The detergent tank of a window cleaning robot, moulded in polypropylene, is open below until this part closes it for good. With the centre of this part's underside as datum, the tank offers a rebate of 35.4 x 94 mm with 6 mm corners, 1.9 mm deep, and its 1.5 mm wall stands on the rebate's outer edge. The tank's roof is 25.3 mm up inside. A 2 mm wick lies along the long wall on the +x side, its axis 14.2 mm from the centre and 4 mm up, and should stay there while some 70 g of liquid moves about as the robot turns on an upright pane. 60,000 a year.

A permanent, leak-free joint to polypropylene means the same material and a weld. Glue holds poorly on it.

The floor is a plate 1.3 mm thick, 0.2 mm smaller than the rebate on each side. Moulded polypropylene holds 94 mm to some 0.2 mm either way, so plate and rebate can be 0.4 mm apart in size, and with a gap of only 0.03 mm on each side many plates would jam. The rebate still centres the plate well enough for the ridge's tip to land on the wall. This ridge, 0.6 mm high, runs all round under the middle of the tank's wall, and plate and ridge together fill the rebate's 1.9 mm. A plate of 1.5 mm would stand 0.2 mm proud of the tank until it is welded, and 1.3 mm is ample under 70 g of liquid. Ultrasound melts the ridge first, and the plate then sinks until its underside lies 0.6 mm inside the tank's lower edge. The ridge is 0.7 mm wide at its foot and comes to a point of 60 degrees, which concentrates the heat. Polypropylene is semi-crystalline and its melt sets quickly, so a ridge 0.4 mm high with a tip 0.1 mm wide could leave gaps in the seam. Every welded tank must also pass a leak test with air.

Two baffles, 4.5 mm high and 1.1 mm thick, stand across the floor 18.8 mm from the middle. They fill less than a sixth of the tank's section, so they hardly slow the liquid's rush along it. Their task is to hold the wick. Once the plate is welded in, their tops are just 1.4 mm above it, and baffles that ended short of it would keep it near its wall only while it lies low: on an upright pane it could slip over them. So each baffle reaches 15.7 mm from the centre line on the wick's side and has a slot there, 14 mm from that line, 1.7 mm wide, 3.4 mm deep and open at the top. The slots pinch the 2 mm wick by 0.3 mm, and in the welded tank their floors are level with its underside. They hold it 0.2 mm inward of its line, which leaves 0.8 mm of plastic outside it. The wick is pressed into both slots before the floor is welded on. In the mould the baffles also hold the flat plate on the core for ejection.

The part in FreeCAD (millimetres):

```python
"""Tank floor, drawn in the robot's frame: the centre of its underside is at (71, 0, 35.5), and z points up into the tank."""

import math

import FreeCAD as App
import Part
from FreeCAD import Vector

SIDES = (-1, 1)
RIB_DRAFT = 0.7
TANK_RIDGE = 0.6  # energy director; the floor is drawn standing on it, before the weld closes the gap
TANK_X = 71
TANK_SIZE = (35.4, 94)
TANK_CORNER = 6
TANK_Z = 35.5
TANK_WALL = 1.5
TANK_FLOOR = 1.3  # with its ridge it fills the tank's rebate


def raise_from(outline, root, tip, draft):
    """Lofts an outline from its size at the root, narrowing to the tip."""
    inset = abs(tip - root) * math.tan(math.radians(draft))
    return Part.makeLoft([outline(0, root), outline(-inset, tip)], True, True)


def ribs(x, y, root, tip, places=(Vector(),), draft=RIB_DRAFT):
    """A drafted block over the ranges x and y, at each place."""

    def outline(grow, z):
        x0, x1 = x[0] - grow, x[1] + grow
        y0, y1 = y[0] - grow, y[1] + grow
        return Part.makePolygon([Vector(x0, y0, z), Vector(x1, y0, z), Vector(x1, y1, z), Vector(x0, y1, z), Vector(x0, y0, z)])

    block = raise_from(outline, root, tip, draft)
    return [block.translated(place) for place in places]


def rounded(size, radius, grow=0, at=(0, 0), z=0):
    dx, dy = size[0] / 2 - radius, size[1] / 2 - radius
    r = radius + grow
    up = Vector(0, 0, 1)
    arcs = [
        Part.makeCircle(r, Vector(at[0] + sx * dx, at[1] + sy * dy, z), up, angle, angle + 90)
        for sx, sy, angle in ((1, 1, 0), (-1, 1, 90), (-1, -1, 180), (1, -1, 270))
    ]
    edges = []
    for i, arc in enumerate(arcs):
        following = arcs[(i + 1) % 4]
        start = arc.valueAt(arc.LastParameter)
        end = following.valueAt(following.FirstParameter)
        edges += [arc, Part.makeLine(start, end)]
    return Part.Wire(edges)


def tank_outline(grow, z):
    return rounded(TANK_SIZE, TANK_CORNER, grow, (TANK_X, 0), z)


top = TANK_Z + TANK_FLOOR
baffles = [Vector(0, s * TANK_SIZE[1] / 5, 0) for s in SIDES]

floor = Part.Face(tank_outline(-0.2, TANK_Z)).extrude(Vector(0, 0, TANK_FLOOR))  # enters the rebate whichever way both mouldings scatter

# a pointed ridge all round, under the middle of the wall
ridge = raise_from(lambda grow, z: tank_outline(0.35 - TANK_WALL / 2 + grow, z), top, top + TANK_RIDGE, 30)
ridge = ridge.cut(raise_from(lambda grow, z: tank_outline(-0.01 - TANK_WALL / 2 + grow, z), top + TANK_RIDGE, top, 30))

walls = ribs((TANK_X - 11, TANK_X + 15.7), (-0.55, 0.55), top, top + 4.5, baffles)
slots = ribs((TANK_X + 13.15, TANK_X + 14.85), (-1, 1), top + 4.5, top + 1.1, baffles)  # slots that grip the wick
walls = [wall.cut(slot) for wall, slot in zip(walls, slots)]

result = floor.multiFuse([ridge] + walls).removeSplitter()
Part.show(result)
```
